Two 6004 ball bearings carry the rotor of a drone's motor, and this piece passes a spring's push from the lower outer ring to the upper one. Measured down from the upper bearing's lower face, the lower bearing begins at 19 mm. A wave spring washer, 41.6 mm outside and 35 mm inside, lies on the lower bearing and is 2 mm high when it presses with its proper 75 N. The housing's bore between the bearings is 42.02 mm, and narrows to 41.98 mm over the last millimetre below the upper bearing. Inside, a 25 mm sleeve turns with the shaft at up to 2050 rpm. The rotor's thrust takes another path. The yearly need is 300.

With only 75 N to pass on, strength doesn't matter; length and fit do. The gap is 19 mm and the spring wants 2 mm of it, so the spacer is 17 mm long with both faces square. A longer one would flatten the spring, and a shorter one would let the preload drop.

It has to slide, or the spring would push on the housing and not on the bearing. At 41.9 mm outside it has 0.12 mm of play in the bore, and still 0.08 mm at the narrow end. The inside is 37.5 mm. That leaves a 2.2 mm wall, which bears on the bearing's outer ring only and stays more than 6 mm away from the turning sleeve.

I turn it from 6061 tube: light, quick to cut, and both faces come true to the bore.

CAD program (CadQuery, mm):

```python
"""Outer spacer. Z points up from its lower end, which lies on the spring; its top end meets the upper bearing's lower face."""

import cadquery as cq

BEARING_D = 42
BEARING_W = 12
BEARING_SPAN = 31
LIP_D = 37
WAVE_WASHER = (41.6, 35, 0.5, 2)  # outside, bore, thick, fitted height: it preloads the bearings through the lower outer ring, which floats

SPACER_L = BEARING_SPAN - BEARING_W
OUTER_SPACER_L = SPACER_L - WAVE_WASHER[3]
OUTER_SPACER = (BEARING_D - 0.1, LIP_D + 0.5)

outside, inside = OUTER_SPACER
result = cq.Workplane("XY").circle(outside / 2).circle(inside / 2).extrude(OUTER_SPACER_L)
```
